This part holds a hydraulic track motor at the rear end of a track frame. 800 a year, two per machine.

Datum: motor axis; x rearward, z up. Sideways distances run from the inboard face of the frame beam.
- Motor: 82.55 mm pilot, two M12 bolts 106.4 mm apart on a vertical line. Its flange lies 8 mm inboard.
- Frame beam: 50 mm square tube, 4 mm wall, 6 mm corners, ending at x = -135 with its centre at z = -23.
- Cross tube: 50 mm square, centre at x = -90, z = -23, ending 8 mm inboard.
- Rear track roller: 160 mm across, axis at x = -223, z = -23. Its near face turns 10 mm inboard.
- The track's guide horns pass round the axis at 83 mm radius.
- The sprocket's rim starts 15 mm outboard. Bolt heads, 7.5 mm high, must fit before it.

Loads: 8.7 kN forward pull in the track's middle plane, 25 mm outboard, and 410 Nm of motor torque. Mud and stones.

Everything here lies in one plane, so a flat 12 mm S355 plate does it. It is laser cut, and the same blank serves left and right.

The plate is forked. Two prongs reach 60 mm along the beam, above and below it, with a 50.4 mm slot between them. Welds along the beam's corners then share the pull and the torque, where a butt joint on the 4 mm wall would take them alone. The rear roller turns only 2 mm from the prongs' inboard face, so no weld may stand proud of that face. The cross tube is welded to the inboard face and steadies the plate against the sideways offset of the track's pull. Stress at the full 8.7 kN is estimated at 150 MPa, still to be tested.

Round the motor the plate has a 72 mm radius, 11 mm inside the path of the guide horns. The pilot hole is 83 mm. Only 5 mm of metal is left between it and each 13 mm bolt hole, so those holes are drilled after cutting.

CAD program (CadQuery, mm):

```python
"""Motor plate. Butts on the track beam's inner wall; its prongs are welded along the beam's corners.
Drawn in the machine's coordinates: the motor axis lies at x = 935, z = 133, and y = 0 is the middle of the plate's thickness."""

from math import acos, atan2, cos, degrees, dist, radians, sin
import cadquery as cq

SIDES = (-1, 1)


def polar(start, length, angle):
    return start[0] + length * cos(radians(angle)), start[1] + length * sin(radians(angle))


def heading(a, b):
    return degrees(atan2(b[1] - a[1], b[0] - a[0]))


CLOSE_HOLE = 13  # ISO 273 fine, for M12 bolts in shear
SPROCKET = (935, 133)
ROLLER_Z = 110
BOX = 50
BEAM_X = (210, 800)
MOTOR_PLATE, PRONG_L, PRONG_W, PRONG_PLAY = 12, 60, 15, 0.4  # the motor plate forks over the track beam's end
MOTOR_PILOT = 82.55
MOTOR_BOLTS = 106.4


def tangents(wheels):
    return [heading(a, b) - degrees(acos((a[2] - b[2]) / dist(a[:2], b[:2]))) for a, b in zip(wheels, wheels[1:] + wheels[:1])]


def belt(wheels):
    """The line drawn taut round circles (x, y, r), anticlockwise."""
    normals = tangents(wheels)
    line = cq.Workplane("XZ").moveTo(*polar(wheels[0], wheels[0][2], normals[-1]))
    for k, (a, b) in enumerate(zip(wheels, wheels[1:] + wheels[:1])):
        middle, end = [polar(a, a[2], normals[k - 1] + (normals[k] - normals[k - 1]) % 360 * share) for share in (0.5, 1)]
        line = line.threePointArc(middle, end).lineTo(*polar(b, b[2], normals[k]))
    return line.close()


def motor_bolts():
    return [(SPROCKET[0], SPROCKET[1] + k * MOTOR_BOLTS / 2) for k in SIDES]


r = 10
plate = (
    belt([(*SPROCKET, 72), *[(BEAM_X[1] - PRONG_L + r, ROLLER_Z - k * (BOX / 2 + PRONG_W - r), r) for k in SIDES]])
    .pushPoints([SPROCKET])
    .circle((MOTOR_PILOT + 0.45) / 2)
    .pushPoints(motor_bolts())
    .circle(CLOSE_HOLE / 2)
    .extrude(MOTOR_PLATE / 2, both=True)
)
beam = (
    cq.Workplane("XY")
    .box(2 * PRONG_L, 2 * MOTOR_PLATE, BOX + PRONG_PLAY)
    .translate((BEAM_X[1] - PRONG_L, 0, ROLLER_Z))
)

result = plate.cut(beam)
```
